- Keeps oil and swarf out of a USB port in the side of a hand tool, and must stay attached when open.
- Datum: centre of the port, on the floor of its recess.
- Recess: 11.2 x 9.1, corners 1.2, about 1.3 deep. The wall outside leans slightly.
- Mouth through the floor: 8.4 x 3.4, corners 1.2. The floor is 1.05 thick.
- Fixing hole: 2.0 across, 8.6 to one side along the recess's length, in a wall no thicker than 1.5. A channel 3.5 wide leads to it.
- At the other end the recess runs on for 3.6, 5 wide, for a fingernail.
- Opened only for calibration and for reading out data.
- Yearly need: 20,000.

It has to seal, bend and stretch into a hole, so cover, strap and stud are one TPE moulding.

The flap is 10.9 x 8.8 mm, 0.15 mm clear of the recess on each side, and 1.3 mm thick at its middle. Its face leans 5° to follow the wall. Underneath, a plug of 8.8 x 3.8 mm goes into the 8.4 x 3.4 mm mouth. The 0.2 mm squeeze on each side both seals and holds the cover shut. Its end is chamfered so that it finds the mouth, and it is as deep as the floor, so it doesn't reach into the port.

A strap 3.2 mm wide and 0.7 mm thick works as the hinge. It ends in a stud with a 3 mm barb, which is pushed through the 2 mm hole and can't slip back by itself. At the far end a tab stands 0.6 mm off the floor, so a nail gets under it.

The part in OpenSCAD (millimetres):

```openscad
// Port cover.

$fn = 96;

PLAY = 0.1;  // added to the stud, so that it fills its hole tightly
// the recess takes the 10.6 x 8.5 body of a USB Micro-B plug, the mouth its shell
PORT = [11.2, 9.1];
PORT_R = 1.2;
PORT_MOUTH = [8.4, 3.4];
PORT_FLOOR = 1.05;
// the cover lies on the recess's floor and plugs the mouth
FLAP_T = 1.3;
FLAP_LEAN = 5;
FLAP_GAP = 0.15;
FLAP_SQUEEZE = 0.2;
// it hangs on a strap with a barbed stud
STRAP = [3.2, 0.7];
STUD_X = -8.6;
STUD = [2, 1.55];
BARB = [3, 1.2];
TAB = [1.5, 3.6, 0.6];

stud = (STUD[0] + PLAY) / 2;
barb = BARB[0] / 2;
eps = 0.01;

module cover() {
    difference() {
        union() {
            linear_extrude(2 * FLAP_T)
                offset(r = PORT_R)
                    offset(delta = -PORT_R)
                        square([for (size = PORT) size - 2 * FLAP_GAP], center = true);
            tab();
        }
        above();  // its face leans with the wall
    }
}

module tab() {
    translate([PORT[0] / 2 - TAB[0], -TAB[1] / 2, TAB[2]])
        cube([2 * TAB[0], TAB[1], FLAP_T]);
}

module above() {
    translate([0, 0, FLAP_T])
        rotate([-FLAP_LEAN, 0, 0])
            translate([-PORT[0], -PORT[0], 0])
                cube([2 * PORT[0], 2 * PORT[0], 2 * FLAP_T]);
}

module strap() {
    hull()
        for (x = [STUD_X, 0])
            translate([x, 0, 0])
                cylinder(d = STRAP[0], h = STRAP[1]);
}

module plug() {
    r = PORT_R + FLAP_SQUEEZE;
    chamfer = 2 * FLAP_SQUEEZE;
    corner = [for (size = PORT_MOUTH) size / 2 + FLAP_SQUEEZE - r];

    hull()
        for (x = [-1, 1], y = [-1, 1])
            translate([x * corner[0], y * corner[1], -PORT_FLOOR]) {
                cylinder(r1 = r - chamfer, r2 = r, h = chamfer);
                translate([0, 0, chamfer])
                    cylinder(r = r, h = PORT_FLOOR - chamfer + eps);
            }
}

module barbed_stud() {
    translate([STUD_X, 0, 0])
        rotate_extrude()
            polygon([
                [0, eps],
                [stud, eps],
                [stud, -STUD[1]],
                [barb, -STUD[1]],
                [barb, -STUD[1] - 0.3],
                [stud - 0.2, -STUD[1] - BARB[1]],
                [0, -STUD[1] - BARB[1]]
            ]);
}

union() {
    cover();
    strap();
    plug();
    barbed_stud();
}
```
